- Fill the left window of a camera tower: hide the inside and let out the air of a 60 W camera.
- Datum: x from the centreline (left is negative), y rearward, z up from the bench.
- Tower shell: its inner face is an upright elliptical cylinder centred on y 48.5, with half axes of 75 mm in x and 100.5 mm in y.
- The window's edge runs through (y 6, z 216), (27, 399), (69, 456) and (165, 483). Below, a sloping cover closes it: on the centreline its top follows an arc through (y -71, z 141), (12, 227) and (116, 410), then falls straight to (181, 371). Towards the side it drops, by 2 mm at x -75.
- The shell has two 3 mm pegs along x, at (y 7, z 295) and (y 41, z 434).
- A trim piece up to 6 mm wide is bonded outside, along the top of the window, and needs backing.
- A matching half meets this one at x 0.
- One 2.9 mm tapping screw comes up through a 3 mm pad whose top is at z 407, at x -22, y 130. It is one of four that hold the tower against a 100 N sideways knock.
- The camera reaches x -50.
- 200 a year.

A curved grille with a screw boss is a moulded part, here in black flame-retardant ABS. It is a 3 mm skin that follows the shell's inner face with 0.05 mm for glue. It runs 10 mm past the window's edge, which gives a bonding band and backs the trim.

Sixteen slots, slanted 23 degrees, are 5 mm wide at the flank. Their pitch across the slant is 11.9 x cos 23° = 11 mm, so up to 46% of the field is open and the bars between are 6 mm wide. The slots narrow inward by 0.7 degrees a side, so that the steel which forms them draws out sideways. They stop 4 mm inside the window's edge and 33 mm from the centreline, where the skin turns away from the direction of draw.

Two holes about 0.4 mm larger than the pegs place the part while the glue sets. The screw boss hangs from a shelf with a gusset, which passes the knock into the skin.

CAD program (FreeCAD, mm):

```python
"""Left louvre."""

import math

import FreeCAD as App
import Part
from FreeCAD import Vector

DOWN = Vector(0, 0, -1)
RIGHT = Vector(1, 0, 0)
REAR = Vector(0, 1, 0)
SIDES = (-1, 1)

WALL = 3
SEAM = 0.3
DECK, DECK_CROWN = 141, 0.00037  # the top falls by crown times x squared
SWEEP = [(-71, DECK), (12, 227), (116, 410)]
BACK = [(181, 371), (122, 162), (32, 0)]
TOWER_Y, TOWER_A, TOWER_B = 48.5, 78, 103.5
WINDOW = [(-2, 120), (6, 216), (12, 294), (18, 358), (27, 399), (45, 431), (69, 456), (96, 473), (125, 481), (165, 483)]
LOUVRES, LOUVRE_PITCH, LOUVRE_SLOT, LOUVRE_SLANT, LOUVRE_LOW = 16, 11.9, 5, 23, 263
LOUVRE_SKIN, LOUVRE_TOP = WALL + 0.05, 494.1  # the top is flat for the gate
LOUVRE_PEGS = [Vector(64, 7, 295), Vector(71, 41, 434)]
LOUVRE_SCREWS = [Vector(s * 22, 130, 404) for s in SIDES]


def side(points):
    """Points of a side view, on the plane x = 0."""
    return [Vector(0, y, z) for y, z in points]


def rod(d, start, end, point, out):
    """A cylinder along out, from start to end as seen from the point."""
    return Part.makeCylinder(d / 2, abs(end - start), point + out * start, out * (end - start))


def boss(d, start, end, point, out):
    """A moulded or cast cylinder: d at its start, widening by one degree."""
    grown = d / 2 + abs(end - start) * math.tan(math.radians(1))
    return Part.makeCone(d / 2, grown, abs(end - start), point + out * start, out * (end - start))


def rectangle(x, y, z, width, height, slant=0):
    """A rectangle across x, centred on its point."""
    w, h = width / 2, height / 2
    wire = Part.makePolygon(side([(-w, -h), (w, -h), (w, h), (-w, h), (-w, -h)]))
    wire.Placement = App.Placement(Vector(x, y, z), App.Rotation(RIGHT, slant))
    return wire


def tapered(x, y, z, width, height, amount, taper, slant=0):
    """A rectangle extruded along x, narrowing by taper degrees on each side."""
    grown = -2 * abs(amount) * math.tan(math.radians(taper))
    return Part.makeLoft([
        rectangle(x, y, z, width, height, slant),
        rectangle(x + amount, y, z, width + grown, height + grown, slant),
    ], True, True)


def crowned(profile, crown, reach):
    """A side profile drawn across the product, falling away to both sides."""
    sections = [profile.translated(Vector(x, 0, -crown * x * x)) for x in (-reach, 0, reach)]
    return Part.makeLoft(sections, True, False, False, 8)


def main_profile(inset):
    back = side([(y + 65, z - 39) for y, z in BACK])
    sweep = side(SWEEP)
    outline = Part.makePolygon([back[2]] + side([(-310, 0), (-310, DECK)]) + [sweep[0]])
    wire = Part.Wire(outline.Edges + [
        Part.Arc(*sweep).toShape(),
        Part.LineSegment(sweep[2], back[0]).toShape(),
        Part.Arc(*back).toShape(),
    ])
    return Part.Face(wire).makeOffset2D(-inset, 2).Wires[0]


def shoulder(inset):
    return crowned(main_profile(inset), DECK_CROWN, 180)


def oval(inset):
    centre = Vector(0, TOWER_Y, DECK - inset)
    ellipse = Part.Ellipse(centre + REAR * (TOWER_B - inset), centre - RIGHT * (TOWER_A - inset), centre)
    return Part.Face(Part.Wire(ellipse.toShape())).extrude(Vector(0, 0, 400))


def spline(points):
    curve = Part.BSplineCurve()
    curve.interpolate(points)
    return curve.toShape()


def window(grow):
    line = spline(side(WINDOW))
    points = []
    for k in range(21):
        u = line.getParameterByLength(line.Length * k / 20)
        points.append(line.valueAt(u) + RIGHT.cross(line.tangentAt(u)) * grow)
    corner = Vector(0, WINDOW[-1][0], WINDOW[0][1])
    closing = Part.makePolygon([points[-1], corner, points[0]])
    return Part.Face(Part.Wire([spline(points)] + closing.Edges))


def across(face, draft):
    """A side outline drawn through the right half of the tower, slanted for draft."""
    way = Vector(1, -draft, draft)
    return face.translated(RIGHT * 65 - way * 70).extrude(way * 90)


def ribs(place):
    """The shelf and gusset that tie a screw boss to the louvre's skin."""
    x, y, z = place
    shelf = tapered(x - 6, y, z + WALL + 9, 22, 2, 50, -0.6)
    gusset = tapered(x - 6, y, z + WALL + 15, 2, 12, 50, -0.6)
    rib = shelf.fuse(gusset).fuse(boss(6.5, -WALL, -WALL - 9, place, DOWN)).removeSplitter()
    return rib.cut(rod(2.3, -WALL, -WALL - 8, place, DOWN))


def make_right_louvre():
    sweep = Part.Arc(*side(SWEEP)).toShape().Curve
    slots = Part.makeCompound([
        tapered(TOWER_A, TOWER_Y, LOUVRE_LOW + k * LOUVRE_PITCH, 200, LOUVRE_SLOT, -45, 0.7, LOUVRE_SLANT)
        for k in range(LOUVRES)
    ])
    slots = slots.common(across(window(-4), 0))
    slots = slots.common(Part.makeCylinder(sweep.Radius - 4, 90, sweep.Center - RIGHT * 5, RIGHT))

    louvre = oval(LOUVRE_SKIN)
    louvre = louvre.cut(oval(LOUVRE_SKIN + WALL).cut(ribs(LOUVRE_SCREWS[1])))
    louvre = louvre.common(Part.makeBox(100, 300, LOUVRE_TOP, Vector(0, -100, 0)))
    louvre = louvre.common(across(window(10), -0.02))
    louvre = louvre.cut(shoulder(-SEAM))
    louvre = louvre.cut(slots)
    for peg in LOUVRE_PEGS:
        louvre = louvre.cut(boss(3.2, -5, 10, peg, RIGHT))
    return louvre.removeSplitter()


result = make_right_louvre().mirror(Vector(0, 0, 0), RIGHT)
Part.show(result)
```
